- Main piece of a two-blade folding propeller's hub.
- Datum: rotor axis at the hub's underside, z up; hinges at x ±34.5.
- Hinge: a 6.96 mm steel sleeve stands on this part at z 4.7. An M4 bolt runs through it to a locknut, 7 mm across flats, which must not turn.
- Blade roots with their washers fill z 7.5 to 17. Folded, their shoulders must stop against flat faces 15.5 mm inboard of the hinges.
- A second plate lies on top at z 17, with a 22 mm square tenon 3 mm deep, corners R4.
- Below: 7.96 mm spigot up to z 4.3, a 26 mm washer, and four M3 screws on a 20 mm circle.
- Loads: each blade pulls 1.65 kN outward, about 780 N of it here; 90 N of lift; 3.7 N m.
- Balancing needs room for putty.
- 800 a year.

Two blades pull on this piece in opposite directions and fold against it, so base and stops are milled from one block of 7075.

The base is 7.5 mm thick and 83 mm long, and tapers from 26 to 17 mm. On it stands a block of 38 × 26 × 9.5 mm. It fills the space between the roots, and its ends at x ±19 are the stops. A 22.1 mm square recess in its top locates the second plate.

Each sleeve stands in a seat 2.8 mm deep: 780 / (7 × 2.8) = 40 MPa, with 3.5 mm of metal beyond it. From below, a slot 7.1 mm wide keeps the nut from turning. The 1.2 mm floor between nut and sleeve is only squeezed, not bent.

Metal that carries little is cut away. Pockets under the arms, 13 × 15 mm and 5.7 mm deep, leave a 1.8 mm skin and take the putty. Two slots, 8.5 mm deep, lighten the block.

CAD program (OpenSCAD, mm):

```openscad
// Lower hub plate.

$fn = 96;
eps = 0.01;

CORNER = 3.2;  // milled inside corners
LEAD_IN = 0.3;
SHAFT_D = 8;
PROP_CIRCLE = 20;
PROP_HOLE = 3.2;
HINGE_X = 34.5;
HINGES = [[-HINGE_X, 0], [HINGE_X, 0]];
LOWER_PLAN = [41.5, 13, 19, 8.5, 5];  // half length, half width, where it tapers, half width at the end, corner
LOWER_T = 7.5;
BLOCK_L = 38;
BLOCK_H = 9.5;
BLOCK_R = 4;
TENON_W = 22;
TENON_H = 3;
TENON_R = 4;
TENON_PLAY = 0.1;
LIGHTENING = [[21.5, 13, 15, 5.7], [15.1, 4.6, 16, 8.5]];  // place, length, width, depth: under the arms, where balancing putty goes, and in the block
BOLT_HOLE = 4.2;
NUT_POCKET = [11.4, 7.1];
NUT_DEPTH = 3.5;
PIVOT_D = 7;
PIVOT_SEAT = 2.8;

top = LOWER_T + BLOCK_H;
arm = LIGHTENING[0];
block = LIGHTENING[1];

function arc(centre, r, from, to, steps = 24) =
    [for (i = [0:steps]) let (a = from + (to - from) * i / steps)
        centre + r * [cos(a), sin(a)]];

// The boat-shaped outline that the hub's plates share.
module hub_plan(length, width, shoulder, end, corner, shoulder_r = 20) {
    taper = atan2(width - end, length - shoulder);
    quarter = concat(
        [[0, 0]],
        arc([length - corner, end - corner * tan((90 - taper) / 2)], corner, 0, 90 - taper),
        arc([shoulder - shoulder_r * tan(taper / 2), width - shoulder_r], shoulder_r, 90 - taper, 90)
    );
    hull()
        for (i = [0, 1], j = [0, 1])
            mirror([i, 0, 0]) mirror([0, j, 0]) polygon(quarter);
}

module rounded_rectangle(length, width, r) {
    offset(r = r) square([length - 2 * r, width - 2 * r], center = true);
}

// Slot along y, by its overall length.
module slot(length, width) {
    hull()
        for (s = [-1, 1])
            translate([0, s * (length - width) / 2]) circle(d = width);
}

difference() {
    union() {
        linear_extrude(LOWER_T)
            hub_plan(LOWER_PLAN[0], LOWER_PLAN[1], LOWER_PLAN[2], LOWER_PLAN[3], LOWER_PLAN[4]);
        linear_extrude(top)
            rounded_rectangle(BLOCK_L, 2 * LOWER_PLAN[1], BLOCK_R);
    }

    // tenon recess
    translate([0, 0, top - TENON_H])
        linear_extrude(TENON_H + eps)
            rounded_rectangle(TENON_W + TENON_PLAY, TENON_W + TENON_PLAY, TENON_R);

    // lightening pockets
    for (s = [-1, 1]) {
        translate([s * block[0], 0, top - block[3]])
            linear_extrude(block[3] + eps) slot(block[2], block[1]);
        translate([s * arm[0], 0, -eps])
            linear_extrude(arm[3] + eps) rounded_rectangle(arm[1], arm[2], CORNER);
    }

    // hinges: nut pocket, bolt hole and pivot seat
    for (p = HINGES)
        translate([p[0], p[1], 0]) {
            translate([0, 0, -eps])
                linear_extrude(NUT_DEPTH + eps) slot(NUT_POCKET[0], NUT_POCKET[1]);
            translate([0, 0, -eps])
                cylinder(d = BOLT_HOLE, h = LOWER_T + 2 * eps);
            translate([0, 0, LOWER_T - PIVOT_SEAT])
                cylinder(d = PIVOT_D, h = PIVOT_SEAT + eps);
        }

    // propeller screws
    for (a = [45, 135, 225, 315])
        rotate([0, 0, a])
            translate([PROP_CIRCLE / 2, 0, -eps])
                cylinder(d = PROP_HOLE, h = top + 2 * eps);

    // shaft, with its lead-in
    translate([0, 0, -eps]) {
        cylinder(d = SHAFT_D, h = top + 2 * eps);
        cylinder(r1 = SHAFT_D / 2 + LEAD_IN + eps, r2 = 0, h = SHAFT_D / 2 + LEAD_IN + eps);
    }
}
```
